Service staff reach the lower part of a cleanroom machine through openings in three of its walls. Each needs a cover that comes off by hand.

- The opening is 1,086 mm wide and 502 mm high in a 10 mm flame-retardant polypropylene wall. Its sill is 205 mm above the floor.
- Outside, the cover is flush with the wall and shows no screws.
- Behind each side of the opening is a stop strip, flush with the wall's inner face, that reaches 180 mm above and below mid-height.
- Each strip has a 60 N magnet at mid-height, 22 mm in from the opening's side. It holds a barbed steel disc, 25 mm across and 3 mm thick.
- Two recessed pulls snap into cutouts of 100 × 40 mm in 10 mm sheet.
- Any cover fits any of the three openings.
- 90 a year.

Flush outside and resting on stops behind, the cover must be as thick as the wall. I use the same 10 mm flame-retardant polypropylene, which also suits the snap-in pulls and grows with the wall, so narrow gaps are enough.

It measures 1,084 × 500 mm. It stands on the sill, which carries its weight of about 5 kg, and has 1 mm of play at each side and 2 mm at the top. The magnets only have to keep it from falling outward.

The pulls sit 144 mm above mid-height. There a person tips the cover over the lower ends of the stops, and 120 × 180/324 = 67 N for both hands frees the two magnets. At mid-height it would take the full 120 N.

The outline and the pull cutouts are routed, with a cutter of at most 6 mm for the cutouts' 3 mm corners. A laser would melt and char the edges of so thick a sheet, and its flame retardant can give off corrosive, toxic fumes. Two pockets for the discs are then bored 3 mm deep from behind, 24.9 mm across, so the discs press in and nothing shows outside. Left and right are alike, and one part fits all three openings.

The part in FreeCAD (millimetres):

```python
"""Lower cover.

The origin is at the middle of the opening, in the cover's back face; y points up and z outward.
"""

import FreeCAD as App
import Part
from FreeCAD import Vector

BOTH = (-1, 1)
SKIN = 10
COVER_Z = 205  # sill of the lower covers
COVER, COVER_PULLS = (1086, 502), (266, 600)  # opening; pulls from the middle, and their height
SEAM = 1
PULL_CUT = (100, 40)
MAGNET_D = 25
MAGNET_GRIP = 0.1
MAGNET_IN = 22


def cutout(point, width, height, radius):
    x, y = point
    box = Part.makeBox(width, height, SKIN, Vector(x - width / 2, y - height / 2, 0))
    corners = [e for e in box.Edges if e.BoundBox.ZLength > SKIN / 2]
    return box.makeFillet(radius, corners)


def bore(d, zs, point):
    x, y = point
    return Part.makeCylinder(d / 2, zs[1] - zs[0], Vector(x, y, zs[0]))


def pulls_of(size):
    u, z = COVER_PULLS
    return [(s * u, z - COVER_Z - size[1] / 2) for s in BOTH]


def magnets_of(size):
    return [(s * (size[0] / 2 - MAGNET_IN), 0) for s in BOTH]


def cover_plate(size):
    plate = Part.makeBox(
        size[0] - 2 * SEAM,
        size[1] - 2 * SEAM,
        SKIN,
        Vector(SEAM - size[0] / 2, -size[1] / 2, 0),
    )
    cuts = [cutout(point, *PULL_CUT, 3) for point in pulls_of(size)]
    cuts += [bore(MAGNET_D - MAGNET_GRIP, (0, 3), point) for point in magnets_of(size)]
    return plate.cut(cuts)


result = cover_plate(COVER)
Part.show(result)
```
